Two brackets hang a timber magazine behind a beam, one at each side.

- The beam's rear face is upright, 120 mm deep, with slots for M8 nuts 20 and 100 mm below its top; screws can sit anywhere along them.
- The magazine's side guide stands at right angles to that face. It has two M8 threads 55 mm behind the beam, at the same heights as the slots.
- Each bracket carries about 200 N. If the magazine's feeder jams, the bracket's lower end is pulled away from the beam with 560 N.
- Left and right should be the same piece.
- Dry indoor use; 40 a year.

Two faces at right angles, each with two screws 80 mm apart in height, ask for a plain angle. It is laser-cut from 5 mm S235, folded once and powder coated.

The guide fixes one hole row at 55 mm from the corner. I repeat 55 mm on the beam's leg, where the slot leaves me free. Both legs are then alike, 80 mm long, and the piece fits left or right. A width of 120 mm matches the beam's depth and leaves 20 mm beyond each hole's centre.

A jam pulls with 560 N at the lower screw. At 55 mm from the corner, that bends half the leg's width with 31 N m; 60 x 5² / 6 = 250 mm³ gives 123 MPa, about half the yield strength.

CAD program (CadQuery, mm):

```python
"""Magazine bracket, lying on its beam leg: z points away from the beam, and y is the height, from the middle of the beam's depth."""

import cadquery as cq

CLEAR = {3: 3.4, 4: 4.5, 5: 5.5, 6: 6.6, 8: 9, 10: 11, 12: 13.5}
GRID, POST, BEAM_H = 40, 80, 120
PLATE_T = 5
BRACKET_HOLE = 55

width = BEAM_H

rows = (-(width - GRID) / 2, (width - GRID) / 2)
bracket = (
    cq.Workplane("XZ")
    .moveTo(2 * PLATE_T, 0)
    .lineTo(POST, 0)
    .lineTo(POST, PLATE_T)
    .lineTo(2 * PLATE_T, PLATE_T)
    .tangentArcPoint((PLATE_T, 2 * PLATE_T), relative=False)
    .lineTo(PLATE_T, POST)
    .lineTo(0, POST)
    .lineTo(0, 2 * PLATE_T)
    .tangentArcPoint((2 * PLATE_T, 0), relative=False)
    .close()
    .extrude(width / 2, both=True)
)
beam_holes = (
    cq.Workplane("XY")
    .pushPoints([(BRACKET_HOLE, y) for y in rows])
    .circle(CLEAR[8] / 2)
    .extrude(PLATE_T)
)
flange_holes = (
    cq.Workplane("YZ")
    .pushPoints([(y, BRACKET_HOLE) for y in rows])
    .circle(CLEAR[8] / 2)
    .extrude(PLATE_T)
)

result = bracket.cut(beam_holes).cut(flange_holes)
```
